Beside the battery of a model glider, the motor's speed controller has to stand in the cooling air. Something must hold it and its connectors upright.

- Base: a tray 3 mm thick, with two through slots 8.3 x 3.3 mm, 60 mm apart between centres. Take the front slot's centre as x 0 and the tray's top as z 0.
- Controller: 48 x 24 x 8 mm, 25 g, on edge, centred at x 16, z 13. It is stuck on with a foam pad 20 mm long and 16 high.
- Three motor connectors, 22 mm long, 4.6 mm thick, at 5 mm pitch, centred at x 59, z 13, on a like pad.
- The battery slides past on the other side, 1 mm from the support's face. Its strap occupies everything ahead of x -12.
- Landing shock 10 g, about 3 N in all.
- 12,000 a year.

With only 3 N to hold and 1 mm to the battery, a plain upright plate is enough. It is laser cut from 3 mm plywood, which fits the tray's slots with 0.15 mm a side.

The plate is 76 mm long, from x -6 to 70, so it clears the strap and backs both foam pads fully. It is 21 mm high, which is just the top edge of the pads. The controller stands 4 mm above it.

Two tabs, 8 mm wide and 3 mm deep, go through the tray and end flush below; glue holds them. Placed 60 mm apart, they keep the plate in line with the battery. They don't keep it upright: 0.3 mm of play over 3 mm of depth would let its top lean about 2 mm, and the battery is 1 mm away. So the plate is pressed down on its foot and held against a square until the glue sets; then it needs no bracket. The upper corners are rounded to 2 mm, as leads and fingers pass there. A 12 mm hole is cut behind the controller's rear end.

The part in CadQuery (millimetres):

```python
"""Controller wall. Stands on the battery tray; drawn in side view.

x is measured from the glider's nose: the front slot's centre is at 108. y is the height: the tray's top is at 58.
"""

import cadquery as cq

PLY = 3
BATTERY_FLOOR = 58
CONTROLLER_X = 124
CONTROLLER_Z = 71
UPRIGHT_X = (102, 178)
UPRIGHT_TOP = 79
UPRIGHT_TAB_X = (108, 168)
UPRIGHT_TAB = 8

wall = (
    cq.Workplane("XY")
    .moveTo(UPRIGHT_X[0], BATTERY_FLOOR)
    .rect(UPRIGHT_X[1] - UPRIGHT_X[0], UPRIGHT_TOP - BATTERY_FLOOR, centered=False)
    .extrude(PLY)
    .edges("|Z and >Y")
    .fillet(2)
)
tabs = (
    cq.Workplane("XY")
    .pushPoints([(x, BATTERY_FLOOR) for x in UPRIGHT_TAB_X])
    .rect(UPRIGHT_TAB, 2 * PLY)
    .extrude(PLY)
)
opening = (
    cq.Workplane("XY")
    .moveTo(CONTROLLER_X + 19, CONTROLLER_Z - 2.5)
    .circle(6)
    .extrude(PLY)
)

result = wall.union(tabs).cut(opening)
```
